In a robot finger, a flat steel link 0.8 mm thick swings on a pivot carried by one side of a forked aluminium frame. That side is 2.05 mm thick, with a 2.00 mm reamed hole. Measured inward from its outer face, the link lies between 2.15 and 2.95 mm, and the flange of a turning bush passes at 3.0 mm. The link's eye is reamed to 2.02 mm and should run almost without play, since play here is magnified at the fingertip. It pulls with about 70 N and swings back and forth at every grip. A cap screwed on the outer face overlaps the hole. A 1 mm wire from the far side must be able to push the pivot out for repair. 400 a year, greased, in dry rooms.

The pivot can only be held at one end, because a bush turns where the other end would be. A plain pin does it: 2.01 mm in diameter, a light press in the frame and 0.01 mm of play in the eye.

It is 2.9 mm long. With its outer end flush under the cap, the inner end stops 0.1 mm short of the bush's flange. The cap shuts it in, so it doesn't depend on the press fit alone, and with no head it can be pushed straight out.

The load acts about 0.5 mm from the frame: 70 N × 0.5 mm on a 2 mm round is 45 MPa, which is little. Wear decides the material. The narrow eye presses with more than 40 MPa and keeps moving, so I turn the pin from 100Cr6 with an allowance, harden it to 60 HRC and grind it. One end has a 0.1 mm chamfer to lead it in.

CAD program (FreeCAD, mm):

```python
"""Link pin. It stops short of the bush that turns beside it, and the joint's cap shuts it in.
z runs from its chamfered inner end out to the frame's outer face."""

import FreeCAD as App
import Part
from FreeCAD import Vector

PRESS = 0.01
PIN_D = 2
LINK_PIN_L = 2.9

stock = 0.0
length = LINK_PIN_L

r, c = (PIN_D + PRESS) / 2 + stock, 0.1
tip = Part.makeCone(PIN_D / 2 - c, r, c)
body = Part.makeCylinder(r, length - c, Vector(0, 0, c))

result = tip.fuse(body).removeSplitter()
Part.show(result)
```
